The line's end walls are single steel sheets, 1.5 thick, 3,260 wide and 1,681 high, held only round their edges. People lean on them. Design the upright stiffener that goes behind the sheet, two to a wall, 900 in from either side of the line.

Behind the sheet there is 98 of depth before the frame. The edge profile's lips leave 1,645 of clear height. On one wall a loading recess begins 130 from the stiffener's centreline, so stay within 100 of it.

Take 200 N at mid-height, with the stiffener as a beam on its ends, and allow 3 mm. Nothing may show on the outer face. Forty a year.

Depth is what stops a sheet from bowing, and 98 is available. A 40 x 40 x 2 steel tube uses 40 of it. Under 200 N at mid-height it bends 200 x 1637³ / (48 x 210,000 x 69,400) = 1.3 mm. A 20 x 20 x 2 tube would bend about 13.

The tube is sawn to 1,637.5, which leaves 4 at each end to the lips, so the wall can be offered up without fouling them. It has no holes. Short stitch welds join it to the back of the sheet, so no screw shows outside and the thin sheet takes less heat than from a full seam. Even short welds leave marks on the outer face of a 1.5 sheet, so these are dressed flat before the whole wall is coated.

The part in build123d (millimetres):

```python
"""Wall rib, upright as built in: x = 0 is the frame's outer face, with the back of the sheet at x = -98.5; y = 0 is the rib's centreline, and z = 0 the floor."""

from build123d import *

Z = Vector(0, 0, 1)
CUT = Mode.SUBTRACT
BAY_H = 1850
SKIN = 1.5
TUBE = 40
WALL = 2
BASE_Z = 110
SKIRT_Z = BASE_Z - SKIN
BAND_W = 100
BAND_TAPER = 15
BAND_LIP = 33


def at_z(z):
    return Plane.XY.offset(z)


def tube(plane, u, v, way, length, w=TUBE, h=TUBE, wall=WALL, radius=None):
    """A length of hollow section with its middle at u, v on the plane."""
    radius = radius or 2 * wall
    with BuildSketch(plane) as section:
        with Locations((u, v)):
            RectangleRounded(w, h, radius) if radius > wall else Rectangle(w, h)
            RectangleRounded(w - 2 * wall, h - 2 * wall, radius - wall, mode=CUT) if radius > wall else Rectangle(w - 2 * wall, h - 2 * wall, mode=CUT)
    extrude(section.sketch, length, dir=way)


BAND_NOSE = SKIN - BAND_W

with BuildPart() as rib:
    low = BAND_TAPER + BAND_LIP + 4
    tube(at_z(SKIRT_Z + low), BAND_NOSE + TUBE / 2, 0, Z, BAY_H - SKIRT_Z - 2 * low)

result = rib.part
```
